Two lithium cells keep a robot's encoders counting while the power is off. They sit on a small board outside the robot's connector plate, and need a cover that service staff can take off without opening the mains compartment behind.

Datum: the cover's centre on the plate's outer face.

- Board: 52 × 84 mm, centred 5 mm to the right, underside 4 mm above the plate, 1.6 mm thick. Cells and holders rise up to 17 mm above it.
- A cable grommet, 12 mm across, is centred 30 mm to the left.
- Free area on the plate: 48 mm to the left, 47 to the right, 65 up and down. The plate is 4 mm steel and can be tapped.
- A 2 mm rubber gasket lies under the cover, squeezed to 1.6 mm.
- IP54, foundry dust, knocks from passing cables.
- 300 a year.

At 300 a year a mould or die doesn't pay for a plain box, so I mill it from 6061-T6 plate. It comes out 86 × 114 × 30 mm.

The pocket is 74 × 92 mm and 27 mm deep. With the gasket, its floor stands 28.6 mm above the plate; the holders reach 22.6, which leaves 6 mm. Sideways the pocket reaches 37 mm to the left, 1 mm past the grommet. Its 7 mm corner radii let a stout cutter reach the full depth.

The long walls are 6 mm thick and the end walls 11 mm. The ends are thicker because the four M4 screws pass through them, outside the pocket: 3.25 mm of metal stays between each hole and the room. The screws run the full height, so their heads are in plain reach, and they thread straight into the steel plate. The top is 3 mm thick, with its edge chamfered 1 mm.

The model, in CadQuery:

```python
"""Battery cover. z = 0 is its open rim, which lies on the squeezed gasket, 1.6 above the plate's outer face."""

import cadquery as cq

CLEARANCE = {3: 3.4, 4: 4.5, 5: 5.5, 6: 6.6, 8: 9, 10: 11, 12: 13.5, 16: 17.5, 20: 22}


def corners(a, b):
    return [(a, b), (-a, b), (-a, -b), (a, -b)]


BATTERY_COVER, BATTERY_ROOM, BATTERY_CORNER = (86, 114, 30), (74, 92, 27), 7  # wide, long, high


def battery_block(size):
    return cq.Workplane("XY").box(*size, centered=(True, True, False)).edges("|Z").fillet(BATTERY_CORNER)


part = (
    battery_block(BATTERY_COVER)
    .faces(">Z").edges().chamfer(1)
    .cut(battery_block(BATTERY_ROOM))
    .faces(">Z").workplane(origin=(0, 0, 0))
    .pushPoints(corners(36, 51.5))
    .hole(CLEARANCE[4])
)

result = part
```
